Two battery boxes slide into an aircraft frame from the tail, one behind the other. This part guides and holds their right-hand side.

- Datum: the middle one of three 30 mm cross tubes; x forward. The others are at -482 and +480, all level.
- Boxes: 505 mm long, about 28 kg each, centred at x = -267 and +280.
- Each has two M6 threads in its side wall, 160 mm either side of its centre and 20 mm above its underside. They fix the box sideways and lengthwise.
- The front box must stop at its place unaided.
- A skid tube lies 15 mm outside the box wall.
- Load: 9 g forward.
- One per craft, 12 a year. The frame is aluminium and coated when complete.

A folded angle does the whole job: a 26 mm shelf carries the boxes and a 20 mm fence guides them. It is 2 mm 5052 sheet, laser-cut and folded. This alloy folds well, and needs no ageing after it is welded to the cross tubes.

The screws sit 22 mm above the shelf's underside, higher than the fence. So the fence rises to 34 mm in four ears, 40 mm wide, and stays low elsewhere. Their holes are 7.4 mm for M6, to allow for weld scatter.

At 9 g a box pulls 28 x 9 x 9.81 = 2.5 kN. If its two screws on this side take that alone, it is 1.24 kN each, or 103 MPa of bearing on the 2 mm ear.

At the tail, shelf and fence flare by 20° to lead a box in. At the front the shelf turns up 14 mm as a stop, 0.5 mm beyond the box.

The model, in FreeCAD:

```python
"""Runner right. x is 0 at 80 mm ahead of the middle cross tube's axis, y is 0 on the fence's inner face, z is 0 on the shelf's underside."""

import math
import FreeCAD as App
import Part
from FreeCAD import Vector

BOX = (505, 440, 110)
BOX_X = (-347, 200)
SHEET_R = 2
RUNNER, RUNNER_T, RUNNER_FROM, RUNNER_FLARE, RUNNER_STOP = (26, 20), 2, -610, (25, 20), 14  # shelf and fence; the lead-in's length and angle
RUNNER_EAR = (40, 34)
RUNNER_HOLE = {-1: 7.4, 1: 11}
BOX_FOOT_X = 160
BOX_SCREW_Z = 20


def fold(place, width, angle, reach, radius, thickness):
    """A bend and the flat after it, from the edge of a sheet whose underside lies in place."""
    axis_z = thickness + radius if angle > 0 else -radius
    axis = Vector(0, 0, axis_z)
    section = Part.Face(Part.makePolygon([
        Vector(0, -width / 2, 0),
        Vector(0, width / 2, 0),
        Vector(0, width / 2, thickness),
        Vector(0, -width / 2, thickness),
        Vector(0, -width / 2, 0),
    ]))
    curved = section.revolve(axis, Vector(0, -math.copysign(1, angle), 0), abs(angle))
    leaf = Part.makeBox(reach, width, thickness, Vector(0, -width / 2, 0))
    leaf = leaf.rotated(axis, Vector(0, -1, 0), angle)
    return curved.fuse(leaf).transformed(place.toMatrix())


def ear(x, root, width, top, radius, thickness):
    """An ear on the fence, square at its root and rounded at its free corners."""
    tongue = Part.makeBox(width, thickness, top - root, Vector(x - width / 2, -thickness, root))
    corners = [e for e in tongue.Edges
               if abs(e.CenterOfMass.z - top) < 1e-4 and abs(e.Length - thickness) < 1e-4]
    return tongue.makeFillet(radius, corners)


def box_screws():
    return [middle + k * BOX_FOOT_X for middle in BOX_X for k in (-1, 1)]


side = -1

(shelf, fence), (flare, angle), bend = RUNNER, RUNNER_FLARE, SHEET_R + RUNNER_T
front = BOX_X[1] + BOX[0] / 2 + 0.5 - SHEET_R
middle, length, flat = (front + RUNNER_FROM) / 2, front - RUNNER_FROM, shelf - SHEET_R

floor = Part.makeBox(length, flat, RUNNER_T, Vector(RUNNER_FROM, SHEET_R, 0))
wall = fold(App.Placement(Vector(middle, SHEET_R, 0), App.Rotation(Vector(0, 0, 1), -90)),
            length, 90, fence - bend, SHEET_R, RUNNER_T)
ears = [ear(x, bend, RUNNER_EAR[0], RUNNER_EAR[1], 10, RUNNER_T) for x in box_screws()]

# the stop in front, and the lead-ins of the shelf and the fence
shelf_width = flat - 2 * RUNNER_T
fence_width = fence - bend - 2 * RUNNER_T
inboard = shelf - shelf_width / 2
upright = fence - fence_width / 2
stop = fold(App.Placement(Vector(front, inboard, 0), App.Rotation()),
            shelf_width, 90, RUNNER_STOP - bend, SHEET_R, RUNNER_T)
shelf_flare = fold(App.Placement(Vector(RUNNER_FROM, inboard, 0), App.Rotation(Vector(0, 0, 1), 180)),
                   shelf_width, -angle, flare, SHEET_R, RUNNER_T)
fence_flare = fold(App.Placement(Vector(RUNNER_FROM, -RUNNER_T, upright), App.Rotation(Vector(0, 1, 1), 180)),
                   fence_width, -angle, flare, SHEET_R, RUNNER_T)

angle_bar = floor.multiFuse([wall, *ears, stop, shelf_flare, fence_flare]).removeSplitter()

for x in box_screws():
    hole = Part.makeCylinder(RUNNER_HOLE[side] / 2, RUNNER_T + 2,
                             Vector(x, -RUNNER_T - 1, RUNNER_T + BOX_SCREW_Z), Vector(0, 1, 0))
    angle_bar = angle_bar.cut(hole)

result = angle_bar
Part.show(result)
```
